- Near the mouth of a telescopic boom, two air pipes and a hydraulic cylinder lie on top and need support. Datum: the middle of the boom's top face.
- Boom: 80 mm square steel tube with 10 mm corner radii.
- Air pipes: 43 mm outside, coated, 94 mm above the datum and 26 mm to either side. They are slid in lengthwise from the rear and fixed 1.6 m further back.
- Cylinder barrel: 50 mm, on the centre line, 37 mm above the datum. It is pinned at its rear and must stay free to settle.
- The pipes end 12 mm in front of the support; a push-on wiper needs 10 mm of that.
- Loads: the pipes' ends and part of the barrel's 12.5 kg, with shaking.
- Rain and dust. 40 a year.

All three round parts run the same way, so one plate across the boom can hold them. It is 10 mm S355, laser-cut in one outline and welded to the boom.

The pipe holes are 43.6 mm. That 0.6 mm lets a coated pipe slide through, and the fixing further back stops it moving endways. The barrel's hole is 52 mm, so 1 mm all round lets it settle on its rear pin without being bent.

The narrowest webs are 8.4 mm between the pipe holes and 8.2 mm outside them, ample for these loads. The plate is 112 mm wide and its top corners are rounded.

At the bottom it straddles the boom. Two legs reach 14 mm down the sides. Cold-formed 80 x 5 mm tube may be 80.8 mm wide with corners of 8 mm (EN 10219-2). On such a tube, an 80.4 mm notch with 10 mm corners would be 0.4 mm too narrow, and its corners would hold the plate off the boom's top face. So the notch is 81.2 mm wide and its inner corners are 8 mm. That leaves 0.6 mm at each leg on a tube of true size, and 0.2 mm on the widest. The plate is centred by setting equal gaps at the two legs before it is tacked.

CAD program (FreeCAD, mm):

```python
"""Guide plate."""

import math
import FreeCAD as App
import Part
from FreeCAD import Vector

LIFT_Z = 3620
OUTER = 80
OUTER_WALL = 5
RAM_Z = 3697  # axis of the extension cylinder
PIPE_Y, PIPE_Z, PIPE_LOBE = 26, 3754, 30
OUTER_PIPE_D = 43
OUTER_PIPE_PLAY = 0.6
GUIDE_T = 10
GUIDE_SKIRT = 14
GUIDE_PLAY = 0.6  # at each leg; the tube may be 0.4 wider there
STROKE = 1220
TELE_RAM = (40, 50, 28, 1689, 40, 40, STROKE, 32, 70)


def pipe_plate(lower_edge, hole):
    """The outline of a plate that carries both air pipes; its origin lies between them. lower_edge: the right half, from the middle up."""
    half = PIPE_Y + PIPE_LOBE
    radius = PIPE_LOBE - 2
    x, y = half - radius, PIPE_LOBE - radius  # centre of the right corner's arc
    d = radius * math.sqrt(0.5)
    right = [*lower_edge, (half, y)]
    points = [Vector(-px, py, 0) for px, py in reversed(right)] + [Vector(px, py, 0) for px, py in right]
    edges = Part.makePolygon(points).Edges + [
        Part.Arc(Vector(half, y, 0), Vector(x + d, y + d, 0), Vector(x, PIPE_LOBE, 0)).toShape(),
        Part.LineSegment(Vector(x, PIPE_LOBE, 0), Vector(-x, PIPE_LOBE, 0)).toShape(),
        Part.Arc(Vector(-x, PIPE_LOBE, 0), Vector(-x - d, y + d, 0), Vector(-half, y, 0)).toShape(),
    ]
    holes = [Part.Wire(Part.makeCircle(hole / 2, Vector(px, 0, 0))) for px in (-PIPE_Y, PIPE_Y)]
    return Part.makeFace([Part.Wire(edges), *holes], "Part::FaceMakerBullseye")


half, seat = PIPE_Y + PIPE_LOBE, LIFT_Z + OUTER / 2 - PIPE_Z
outline = pipe_plate([(OUTER / 2 + GUIDE_PLAY, seat), (OUTER / 2 + GUIDE_PLAY, seat - GUIDE_SKIRT), (half - 6, seat - GUIDE_SKIRT), (half, seat + 25)], OUTER_PIPE_D + OUTER_PIPE_PLAY)
part = outline.extrude(Vector(0, 0, GUIDE_T))

corners = [e for e in part.Edges
           if abs(e.CenterOfMass.y - seat) < 0.01 and abs(e.CenterOfMass.z - GUIDE_T / 2) < 0.01]
part = part.makeFillet(1.6 * OUTER_WALL, corners)  # the tube's sharpest corner

part = part.cut(Part.makeCylinder(TELE_RAM[1] / 2 + 1, GUIDE_T + 2, Vector(0, RAM_Z - PIPE_Z, -1)))

result = part
Part.show(result)
```
